The lower front of a benchtop laboratory machine, below its control bezel. Acid drips land here and are wiped off with detergent or 70% ethanol.

Datum: x from the middle, y rearward from the cover's front edge, z up from the bench, in mm.

- Bezel above: lower edge at z 161, 350 wide, bowed to radius 900, foremost point at y -42.5; the panel must not stand out in front of it
- Cover behind: front edges at y 0, outer faces at x ±175
- Chassis floor: z 10 to 11.5, front edge an arc of radius 898.7 about (0, 859.5); the panel hides this edge
- It is held from behind; no fastener may show in front
- Bears a 30 N push from a 12 mm rod
- 1,000 a year

Drips and wiping rule out a painted face that can chip, so I use brushed 304 sheet, 1 mm thick. It is cut on the laser and rolled to the bow, then the corners are bent on a press brake with a stock radius punch, so it needs no press tool of its own.

The outside follows the bezel's bow with a radius of 900 mm, 2 mm behind it. The bow is also what makes thin sheet usable: it rises about 15 mm from the middle to the corners, where a flat sheet would drum and dent. The 30 N push is still to be tested.

Both corners are bent to 10 mm inside, with a 2 mm straight between bow and corner. The flanks then run straight back and stop 0.3 mm short of the cover, 0.5 mm inside its faces, so no sharp edge stands out.

The panel is 150.7 mm high, from the floor's underside to 0.3 mm below the bezel. There are no holes in it.

CAD program (build123d, mm):

```python
"""Front panel."""

from math import asin, degrees
from build123d import *

HALF = 175
FOOT_H = 10
BOW_R, BOW_Y, SKIN, CORNER_R, LAND, WAIST = 900, -40.5, 1, 10, 2, 161
BOW = degrees(asin((HALF - 0.5 - SKIN - CORNER_R - LAND) / (BOW_R - SKIN - CORNER_R)))  # half of the bowed angle
SEAM = 0.3

with BuildPart() as panel:
    with BuildSketch(Plane.XY.offset(FOOT_H)):
        with BuildLine():
            bow = JernArc((0, BOW_Y + SKIN / 2), (1, 0), BOW_R - SKIN / 2, BOW)
            land = Line(bow @ 1, bow @ 1 + (bow % 1) * LAND)
            corner = JernArc(land @ 1, land % 1, CORNER_R + SKIN / 2, 90 - BOW)
            Line(corner @ 1, ((corner @ 1).X, -SEAM))
        trace(line_width=SKIN)
        mirror(about=Plane.YZ)
    extrude(amount=WAIST - SEAM - FOOT_H)

result = panel.part
```
